- Clamps a plastic chemical valve in a mounting plate or a customer's panel.
- Thread: M22 x 1.5 on the valve's PFA bonnet, pointing up.
- Datum: the flange face under the panel. The panel is 4 to 6 mm thick above it, with a 22.2 mm hole and two opposite slots 4.8 mm wide, 30.2 mm across.
- Another nut on the same thread starts 14.3 mm above the datum and must stay free to turn.
- Lugs on the valve take the torque; this nut only holds the flange to the panel.
- Tightened with a spanner, in acid fumes.
- Yearly need: 2,000.

Acid fumes and a PFA thread to run on point to PFA for the nut too. It is moulded on an unscrewing core, so the thread needs no cutting.

On the thickest panel, 14.3 - 6 = 8.3 mm is free. The nut is 6.9 mm high, which leaves 1.4 mm below the next nut.

The hexagon is 30 mm across flats and 34 across its rounded corners, so the nut bears on the panel well outside the 22.2 mm hole. The wall is 4 mm at the flats but would be 6 mm at the corners, where thick PFA sinks as it cools. A blind core 4.5 mm deep under each corner leaves about 1.8 mm on either side of it. The flats have 0.6° of draft, and the upper corners are bevelled.

The part in OpenSCAD (millimetres):

```openscad
// Panel nut. z = 0 is its underside, which lies on the panel, 4 to 6 above the flange face.

$fn = 96;
eps = 0.01;

BONNET_D = 22;
PANEL_NUT_H = 6.9;
PANEL_NUT_AF = 30;
NUT_DRAFT = 0.6;

across = PANEL_NUT_AF;
corners = PANEL_NUT_AF + 4;
height = PANEL_NUT_H;
bevel = 12;
inset = 0.6;
rim = across / 2 - inset;

function slope(length, angle) = length * tan(angle);

// A hexagon with rounded corners, drafted inwards towards the top.
module hexagon(across, corners, height, draft) {
    r = (across / cos(30) - corners) / 2 / (1 / cos(30) - 1);
    hull()
        for (a = [0:60:300])
            rotate([0, 0, a])
                translate([corners / 2 - r, 0, 0])
                    cylinder(h = height, r1 = r, r2 = r - slope(height, draft));
}

module core_pin(low, high, d_low, d_high) {
    translate([0, 0, low])
        cylinder(h = high - low, d1 = d_low, d2 = d_high);
    translate([0, 0, low - eps])
        cylinder(h = 2 * eps, d = d_low);
}

// The thread, and a core-out under each corner, which keeps the wall even.
module panel_nut_cores() {
    translate([0, 0, -eps])
        cylinder(h = PANEL_NUT_H + 2 * eps, d = BONNET_D);
    for (a = [0:60:300])
        rotate([0, 0, a])
            translate([PANEL_NUT_AF / 2 - 1, 0, 0])
                core_pin(0, PANEL_NUT_H - 2.4, 2.4, 2);
}

difference() {
    intersection() {
        hexagon(across, corners, height, NUT_DRAFT);
        rotate_extrude()
            polygon([
                [0, -eps],
                [rim + 4, -eps],
                [rim + 4, height - slope(4, bevel)],
                [rim, height],
                [0, height]
            ]);
    }
    panel_nut_cores();
}
```
